A 35.94 mm chromed rod slides through the head of an oil cylinder, and this ring keeps it central and backs up its seal. Measured from the back of the seal, the head's bore is 46 mm wide for 3 mm, then 40 mm wide for a further 11 mm, where the wiper begins. Ring and seal are fitted from the oil side. The seal fills the space between 36 and 46 mm and pushes on the ring with the full 250 bar. The rod strokes with every move of a robot arm, wet with oil. Sixty a year are needed.

Phosphor bronze runs well on chrome and can be turned complete from bar. The ring fills the space it is given: a 45.9 mm flange 3 mm thick, then an 11 mm body.

Pressure should seat the ring and never push it out, so the flange rests on the head's shoulder. The seal presses with 25 MPa × 644 mm² = 16 kN. Inside its chamfer the flange bears on about 350 mm², or 46 MPa, which bronze accepts.

The body is 40.04 mm in diameter and presses into its 40 mm bore. Its wall is only 2 mm, so the press closes the inside by up to 0.04 mm. I therefore bore it to 36.04 mm. At least 0.06 mm on the diameter then remains round the rod: free to slide, yet a narrow gap behind the seal. Small chamfers lead in the ring. The seal's end of the bore has none: a 0.3 mm chamfer there would widen the gap right behind the seal to 0.35 mm a side, where 250 bar would squeeze the seal's heel in against the moving rod. That edge is drawn sharp and is broken by 0.1 mm at most, which keeps the gap to 0.15 mm; the rod's own chamfered end leads it in.

The model, in CadQuery:

```python
"""Rod guide. z = 0 is the head's face toward the barrel; the ring starts at the back of the seal, z = 28, and its body points to +z."""

import cadquery as cq

HEAD_T, HEAD_RECESS = 46, (56, 20)
PISTON_ROD = 36
GUIDE_D, GUIDE_FLANGE = 40, 3
EDGE = 0.3

ROD_SEAL, WIPER = (PISTON_ROD, 46, 8), (PISTON_ROD, 44, 4)
GUIDE_Z = HEAD_RECESS[1] + ROD_SEAL[2]
GUIDE_END = HEAD_T - WIPER[2]

# The bore's edge behind the seal has no chamfer; it is broken by 0.1 at most.
result = (
    cq.Workplane("XY", origin=(0, 0, GUIDE_Z))
    .circle((ROD_SEAL[1] - 0.1) / 2)
    .extrude(GUIDE_FLANGE)
    .edges("%CIRCLE")
    .chamfer(EDGE)
    .faces(">Z")
    .workplane()
    .circle((GUIDE_D + 0.04) / 2)
    .extrude(GUIDE_END - GUIDE_Z - GUIDE_FLANGE)
    .faces(">Z")
    .workplane()
    .hole(PISTON_ROD + 0.04)
    .faces(">Z")
    .edges()
    .chamfer(EDGE)
)
```
